- Rear lid of a plug-in surge cartridge. It retains the circuit board and lets three contact pins out. 20,000 a year.
- Datum: rear rim of the PC-ABS cover, on the cartridge's centre, seen from the front.
- Cover rim: 39.0 × 31.0 mm outside, 36.2 × 28.2 mm inside, with an outside rib 2 mm high and 1.2 mm wide on the right, 9 mm up.
- Board: its underside lies 1.7 mm in front of the rim, with solder joints on it.
- Pins: 4 mm wide, 2 mm thick, at (4.5, -7), (4.5, 7) and (8.5, 0) mm. Their shoulders, 6 mm wide, fill the space between board and lid.
- Behind: a well 39.4 × 31.4 mm, its floor 1.4 mm from the rim, with a groove for the rib, 2 mm deep and 1.65 mm wide.
- Pulling the cartridge out loads the pins with up to about 50 N together.
- Users must not be able to open it. Flame-retardant.

A permanent joint without screws suits a lid that nobody may open, so it is welded ultrasonically. That calls for the cover's own resin, PC-ABS V0. A ridge 0.35 mm high and 0.6 mm wide runs round the welding face and melts first.

The plate is 1.2 mm thick, which leaves 0.2 mm to the well's floor. Its outline, 39.0 × 31.0 mm, follows the cover's rim and rib and leaves 0.2 mm a side in the well, so a slightly shifted weld doesn't catch there.

A rim 1.2 mm thick and 1.7 mm high centres the lid in the cover and carries the board's edge, clear of the solder joints. The slots are 4.2 × 2.2 mm. The 6 mm shoulders can't pass, so the lid holds the pins even if their solder gives. It doesn't spare the solder, though: the board, 1.6 mm of FR4 resting on the rim, is over ten times as stiff as the plate, so most of the pull, about 17 N a pin, goes through the solder and the board's edge into the lid. Over about 133 mm of weld, 50 N is under 0.4 N/mm.

The part in CadQuery (millimetres):

```python
"""Surge base. Closes the cover; its rim carries the board, and its ridge melts away in the weld."""

import cadquery as cq

ROUND = 0.3
PLAY, FIT = 0.2, 0.1  # a side, for pieces that slide and pieces that are seated; the rim and the pins' slots get half a side
SEAM = 0.3
SKIN = 1.5
PIN_T = 2
PIN_W, PIN_SPAN, PIN_OFFSET = 4, 14, 4
POLES = [(-PIN_OFFSET / 2, -PIN_SPAN / 2), (-PIN_OFFSET / 2, PIN_SPAN / 2), (PIN_OFFSET / 2, 0)]  # L, N, E
BLOCK_W = 39.2
BLOCK_H = 31.2
BLOCK_R = 1.5
DOCK_X = 6.5
KEY_L = 2
KEY_W = 1.4
KEY_Y = 9
BASE_T = 1.2
BASE_RIM = 1.2
LEAD_ROOM = 1.7
RIDGE, RIDGE_W = 0.35, 0.6  # energy director of the base's weld
HOLLOW_W, HOLLOW_H = BLOCK_W - 2 * SKIN, BLOCK_H - 2 * SKIN
BOARD_R = 1
PINS = [(DOCK_X + x, y) for x, y in POLES]


def rounded(width, height, radius):
    return cq.Sketch().rect(width, height).vertices().fillet(radius).reset()


def skirt(grow=0):
    """The cartridge's outline in the well; a rib on its right side keys it against going in upside down."""
    return (
        rounded(BLOCK_W + 2 * grow, BLOCK_H + 2 * grow, BLOCK_R + grow)
        .push([(BLOCK_W / 2, KEY_Y)])
        .rect(2 * (KEY_L + grow), KEY_W + 2 * grow)
        .reset()
        .clean()
    )


base = cq.Workplane("XY").placeSketch(skirt(-FIT)).extrude(-BASE_T)
base = base.faces("<Z").edges().chamfer(SEAM)

rim_w, rim_h = HOLLOW_W - FIT, HOLLOW_H - FIT
floor_w, floor_h = rim_w - 2 * BASE_RIM, rim_h - 2 * BASE_RIM
rim = (
    cq.Workplane("XY")
    .placeSketch(rounded(rim_w, rim_h, BOARD_R))
    .extrude(LEAD_ROOM)
    .cut(cq.Workplane("XY").placeSketch(rounded(floor_w, floor_h, 0.5)).extrude(LEAD_ROOM))
)
base = base.union(rim)

# the floor's edge, inside the rim
base = base.edges(
    cq.selectors.BoxSelector(
        (-floor_w / 2 - 0.1, -floor_h / 2 - 0.1, -0.1),
        (floor_w / 2 + 0.1, floor_h / 2 + 0.1, 0.1),
    )
).fillet(ROUND)

pins = cq.Workplane("XY").pushPoints(PINS).rect(PIN_W + PLAY, PIN_T + PLAY).extrude(-BASE_T)
base = base.cut(pins)

# drawn as moulded, into the cover's rim
ridge_w, ridge_h = HOLLOW_W + 2 * (PLAY + RIDGE_W), HOLLOW_H + 2 * (PLAY + RIDGE_W)
ridge = (
    cq.Workplane("XY")
    .placeSketch(rounded(ridge_w, ridge_h, BLOCK_R))
    .extrude(RIDGE, taper=35)
    .cut(
        cq.Workplane("XY")
        .placeSketch(rounded(ridge_w - 2 * RIDGE_W, ridge_h - 2 * RIDGE_W, BLOCK_R - RIDGE_W))
        .extrude(RIDGE, taper=-35)
    )
)

result = base.union(ridge)
```
